Four rollers let the operator pull the press's hanging cylinder sideways by hand. They run on two straight steel rails inside the head, two on each, and must also keep the carriage from drifting toward front or rear. That makes 2,400 a year.

- **Rail:** 15 mm wide, with a flat top and a free inner side.
- **Axle:** level, across the rails, its centre 15 mm above the rail's top. Between a shoulder and a clip it leaves 14.4 mm for the roller, from 3.7 mm inside the rail's inner face to 10.7 mm outside it.
- **Bush:** sintered bronze, 12 mm bore, 16 mm outside and 12 mm long, pressed into the roller.
- **Room:** plates above the track leave 23 mm over the axle's centre.

The rollers carry only the hanging weight, an estimated 44 kg in all. When the press works, the load goes straight into the head. Dust and oil get in; grease comes monthly.

At 44 kg x 9.81/4 = 108 N a roller, strength decides little here. What matters is that the carriage rolls easily and stays on its track.

- **Tread:** 30 mm in diameter, as the axle's height asks. It lies on the rail over about 10 mm.
- **Flange:** 36 mm across and 3 mm thick, on the inner side. It reaches 3 mm down beside the rail, with 0.5 mm of play. The rollers on the other rail face the opposite way, so the carriage is guided toward front and rear alike. At 18 mm radius the flange clears the plates above by 5 mm.
- **Width:** 14 mm, with 0.2 mm free at each side.
- **Bore:** 16 mm for the bush, which sits 1 mm inside both faces.

I turn the roller from C45 and ream it in the same chucking, so that the tread runs true to the bore. Blackening protects it without adding thickness to the fit.

The model, in OpenSCAD:

```openscad
// Roller.

$fn = 96;

BUSH_WALL = 2;
JOURNAL_D = 12;
ROLLER_D = 30;
ROLLER_W = 14;
ROLLER_FLANGE = 3;
ROLLER_SEAT = JOURNAL_D + 2 * BUSH_WALL;

flange = ROLLER_D + 6;
rim = 0.5;  // chamfer

// Revolves corners [diameter, z] about z.
module turn(profile) {
    rotate_extrude()
        polygon([for (c = profile) [c[0] / 2, c[1]]]);
}

turn([
    [ROLLER_SEAT, 0],
    [flange - 2 * rim, 0],
    [flange, rim],
    [flange, ROLLER_FLANGE - rim],
    [flange - 2 * rim, ROLLER_FLANGE],
    [ROLLER_D, ROLLER_FLANGE],
    [ROLLER_D, ROLLER_W - rim],
    [ROLLER_D - 2 * rim, ROLLER_W],
    [ROLLER_SEAT + 2 * rim, ROLLER_W],
    [ROLLER_SEAT, ROLLER_W - rim]
]);
```
